A toy-sized rotor drive turns its motion through a right angle: the motor lies flat, and a crown gear of 46 teeth turns beneath its shaft. We need the small gear on the motor shaft, 2,000,000 a year.
- Ratio 4.6 to 1. The crown is acetal, module 0.3, 20° pressure angle, cut for 0.1 mm backlash.
- Measured from the motor's axis, the crown's tooth tips are 1.33 mm below and its roots 2.0 mm below. Its teeth lie 6.7 to 7.8 mm from the rotor axis.
- Motor shaft: plain, 1.0 mm; its tip is 5.1 mm from the rotor axis.
- Free length along the shaft, for a gear up to 3.7 mm across: from 8.8 mm to 3.2 mm from the rotor axis. The wall in front of the motor ends there; its slot is only 3.1 mm wide.
- Torque up to 1.7 N mm at 34,500 rpm, lightly greased, 0 to 40 °C.
- It must be fitted without a gauge.

Forty-six teeth at 4.6 to 1 leave ten here. Ten teeth of standard form would be undercut at the root, so I shift the profile outward by 0.3 module. The tip radius is then 1.86 mm and the root radius 1.185 mm, each about 0.14 mm clear of the crown.

Nylon runs well against acetal and is tough enough for a press fit. The bore is 0.95 mm on the 1.0 mm shaft, with limits of +0.02 and -0.04 mm. The grip is thus 0.03 to 0.09 mm, and 0.7 mm of plastic remains under the teeth. The fit alone carries the torque, so the loosest part, warm and damp, has to be tested.

The bore is blind and 3.0 mm deep. The gear is pushed on until the shaft bottoms, which puts it 4.3 to 8.1 mm from the rotor axis, across the crown's whole face. The closed end also takes the mould's gate, in the middle, so the teeth fill evenly.

The part in build123d (millimetres):

```python
"""Pinion. Its open end lies on z = 0 and z runs along the motor shaft toward the rotor axis; MOTOR_X (the motor's face) and PINION_X (the open end) are measured from the rotor axis."""

import math
from build123d import *

GRIP = 0.05  # moulded press fits, on the diameter
MOTOR_SHAFT = 1
MOTOR_REACH = 5
MOTOR_X = -10.1
MODULE = 0.3
PINION_TEETH = 10
PRESSURE = 20
SHIFT = 0.3
PINION_X, PINION_L = -8.1, 3.8  # pressed on until the motor shaft bottoms in the blind bore
PINION_BORE = MOTOR_SHAFT - GRIP
CUT = Mode.SUBTRACT


def polar(r, angle, about=(0, 0)):
    return about[0] + r * math.cos(math.radians(angle)), about[1] + r * math.sin(math.radians(angle))


def turned(profile, at=(0, 0)):
    """A profile (r, z) revolved about an upright axis."""
    return Solid.revolve(Face(Wire.make_polygon([(at[0] + r, at[1], z) for r, z in profile])), 360, Axis((*at, 0), (0, 0, 1)))


def bore(at, d, mouth, end, lead=0.3):
    """A hole with a lead-in at its mouth."""
    way = math.copysign(1, end - mouth)
    return turned([(0, mouth - way * 0.1), (d / 2 + lead + 0.1, mouth - way * 0.1), (d / 2, mouth + way * lead), (d / 2, end), (0, end)], at)


def involute(angle):
    return math.tan(angle) - angle


def pinion_half_angle(r):
    """Half the angle that a pinion tooth covers at the radius r."""
    pitch_r, pressure = MODULE * PINION_TEETH / 2, math.radians(PRESSURE)
    at_pitch = MODULE * (math.pi / 2 + 2 * SHIFT * math.tan(pressure)) / (2 * pitch_r)
    return at_pitch + involute(pressure) - involute(math.acos(min(1, pitch_r * math.cos(pressure) / r)))


pitch_r = MODULE * PINION_TEETH / 2
base, root, tip = pitch_r * math.cos(math.radians(PRESSURE)), pitch_r - MODULE * (1.35 - SHIFT), pitch_r + MODULE * (0.9 + SHIFT)
flank = [base + (tip - base) * f for f in (0, 0.15, 0.4, 0.7, 1)]
with BuildPart() as pinion:
    with BuildSketch():
        with BuildLine():
            for k in range(PINION_TEETH):
                at = lambda r, side, tooth=k: polar(r, 360 * tooth / PINION_TEETH + side * math.degrees(pinion_half_angle(r)))
                for side in (-1, 1):
                    Line(at(root, side), at(base, side))
                    Spline(*(at(r, side) for r in flank))
                Line(at(tip, -1), at(tip, 1))
                RadiusArc(at(root, 1), at(root, -1, k + 1), -root)
        make_face()
    extrude(amount=PINION_L)
    add(bore((0, 0), PINION_BORE, 0, MOTOR_X + MOTOR_REACH - PINION_X, 0.1), mode=CUT)

result = pinion.part
```
